- End stop for a spring-driven arm lever that slips from the wearer's hand. Two work side by side on each hinge.
- Datum: the hinge axis and the hinge's middle plane.
- The lever's tail has a flat flange on each side, from 10.6 to 20.1 mm off the plane. It lies 9.5 mm below the tail's centre line, from 16.5 to 58 mm out.
- First touch: the tail points toward the spine, 58° below horizontal. It may turn 18° further.
- The pair must absorb most of 11.8 J, with about 60 N m at the hinge.
- The cast head behind will be shaped to hold the piece. It has room up to 13 mm outward of the axis, between 16 and 52 mm below it, and from 10.3 to 22 mm off the plane.
- Sweat and dust. 8,000 a year.

A short stroke and a lot of energy call for a material that can be squeezed to half its height and recover: cellular polyurethane of 650 kg/m³, as used in jounce bumpers.

The piece is a wedge, so that the turning flange meets it flat along 29.5 mm. Its section is 594 mm² and it is 10 mm thick. Over 18° the flange sweeps ½ x (47² - 17.5²) x 0.314 = 299 mm², which is half the section. There the foam presses with about 3.1 MPa, so a pair, covered by the flanges over 9.5 mm of its width, gives 2 x 29.5 x 9.5 x 3.1 x 32 mm = 56 N m.

With straight sides throughout, it is die-cut from 10 mm sheet. The same piece serves either side of the hinge. How much energy it takes at speed is to be tested.

CAD program (OpenSCAD, mm):

```openscad
// Bumper. Cut from sheet, and glued in its pocket, whose walls keep it from buckling.
//
// The origin is on the hinge axis, with x outward and y upward. z = 0 is a face of the
// sheet, not the hinge's middle plane: the piece stands from 10.3 to 20.3 mm off that.

$fn = 96;

LIFT_HIGH = 76;
BUMPER_U = [17.5, 47];
BUMPER_T = 10;
BUMPER_FOOT = [[11.5, -48.5], [10, -18]];
TAIL_ANGLE = 18;
RAIL_V = -9.5;

function polar(radius, angle) = radius * [cos(angle), sin(angle)];

// A point of the lever's tail, with the lever lifted by an angle.
function on_tail(u, v, lift = 0) =
    polar(u, 180 - TAIL_ANGLE + lift) + polar(v, 90 - TAIL_ANGLE + lift);

BUMPER_FACE = [for (u = BUMPER_U) on_tail(u, RAIL_V, LIFT_HIGH)];
BUMPER_OUTLINE = concat(BUMPER_FACE, [[-BUMPER_T, BUMPER_FOOT[0][1]]], BUMPER_FOOT);

module wedge() {
    linear_extrude(height = BUMPER_T)
        polygon(BUMPER_OUTLINE);
}

wedge();
```
